We need the ring that works the lid lock of a steam steriliser. Angles run anticlockwise from the vessel's right, seen from above.

Eight bolts lie at 22.5° and every 45° on. An anticlockwise turn of 14° must draw them all 22 mm inward. Each carries an upright 8 mm pin, which moves from 267 to 245 mm radius. Guides there leave radii of 232 to 287 mm.

Four posts at 254 mm radius, at 45° and every 90° on, carry the ring on shoulders. Their 10 mm necks are 4.4 mm high and must stop it at both ends.

A lever on top, at 270° in mid-turn, brings 50 N at 362 mm radius. Once locked, an 8 mm solenoid pin at 225° advances to 271.3 mm radius and must hold the ring. A switch at 135°, 292 mm radius, must then be pressed. Expect heat, damp and grease. 600 a year.

One hand movement has to become eight equal bolt movements, so all eight slanted slots are cut in one plate. It is laser-cut from 4 mm stainless 304, which leaves 0.4 mm of height free on the posts, and pickled against the damp.

The slots are straight and 8.4 mm wide. Their slope to the direction of turning falls from 26° at the start to 12° when locked, so the hand gains force as the bolts go in. They run 1.5 mm past the pins' travel at each end, so the posts stop the ring and the pins don't.

The band runs from 234 to 278 mm radius and keeps about 6 mm of metal beside the slots. Four arc slots, 10.4 mm wide, centre the ring on the posts and end its turn.

A rim notch 8 mm deep and 12 mm wide takes the solenoid pin, with 1.3 mm left beyond its tip. A tab out to 299 mm radius presses the switch.

CAD program (CadQuery, mm):

```python
"""Cam ring."""

from math import atan2, cos, degrees, radians, sin
import cadquery as cq


def polar(r, angle):
    return cq.Vector(r * cos(radians(angle)), r * sin(radians(angle)), 0)


BOLTS = [22.5 + 45 * k for k in range(8)]
STROKE = 22
PLAY = 0.2
PIN_D = 8
PIN_R = 267
RING_T = 4
RING_IN = 234
RING_OUT = 278
UNLOCKED, LOCKED = -3, 11  # turn of the cam ring
CAM_START = polar(PIN_R, -UNLOCKED)
CAM = polar(PIN_R - STROKE, -LOCKED) - CAM_START  # a follower pin's way through the ring
POSTS = [45, 135, 225, 315]
POST_R = 254
POST_NECK = 10
LATCH_ANGLE = 225
LATCH_STROKE = 7
LOBE_ANGLE = 135
LOBE_R = 292

slack = degrees(PLAY / POST_R)
Z_AXIS = (0, 0, 0), (0, 0, 1)

# presses the lock switch
lobe = (
    cq.Workplane("XY")
    .box(34, 10, RING_T, centered=(True, True, False))
    .edges("|Z")
    .fillet(2)
    .translate((LOBE_R - 10, -5, 0))
    .rotate(*Z_AXIS, LOBE_ANGLE - LOCKED)
)
ring = cq.Workplane("XY").circle(RING_OUT).circle(RING_IN).extrude(RING_T).union(lobe)

cam_mid = CAM_START + CAM * 0.5
cam_slot = (
    cq.Workplane("XY")
    .moveTo(cam_mid.x, cam_mid.y)
    .slot2D(CAM.Length + 3 + PIN_D + 2 * PLAY, PIN_D + 2 * PLAY, degrees(atan2(CAM.y, CAM.x)))
    .extrude(RING_T)
)
for a in BOLTS:
    ring = ring.cut(cam_slot.rotate(*Z_AXIS, a))

start, end = -LOCKED + slack, -UNLOCKED - slack
middle = (start + end) / 2
r_in = POST_R - POST_NECK / 2 - PLAY
r_out = POST_R + POST_NECK / 2 + PLAY
post_slot = (
    cq.Workplane("XY")
    .moveTo(polar(r_in, start).x, polar(r_in, start).y)
    .threePointArc(polar(r_in, middle), polar(r_in, end))
    .tangentArcPoint(polar(r_out, end), relative=False)
    .threePointArc(polar(r_out, middle), polar(r_out, start))
    .tangentArcPoint(polar(r_in, start), relative=False)
    .close()
    .extrude(RING_T)
)
for a in POSTS:
    ring = ring.cut(post_slot.rotate(*Z_AXIS, a))

# takes the solenoid's pin
latch = (
    cq.Workplane("XY")
    .box(2 * LATCH_STROKE + 2, 12, RING_T, centered=(True, True, False))
    .edges("|Z")
    .fillet(1.5)
    .translate((RING_OUT, 0, 0))
    .rotate(*Z_AXIS, LATCH_ANGLE - LOCKED)
)
result = ring.cut(latch)
```
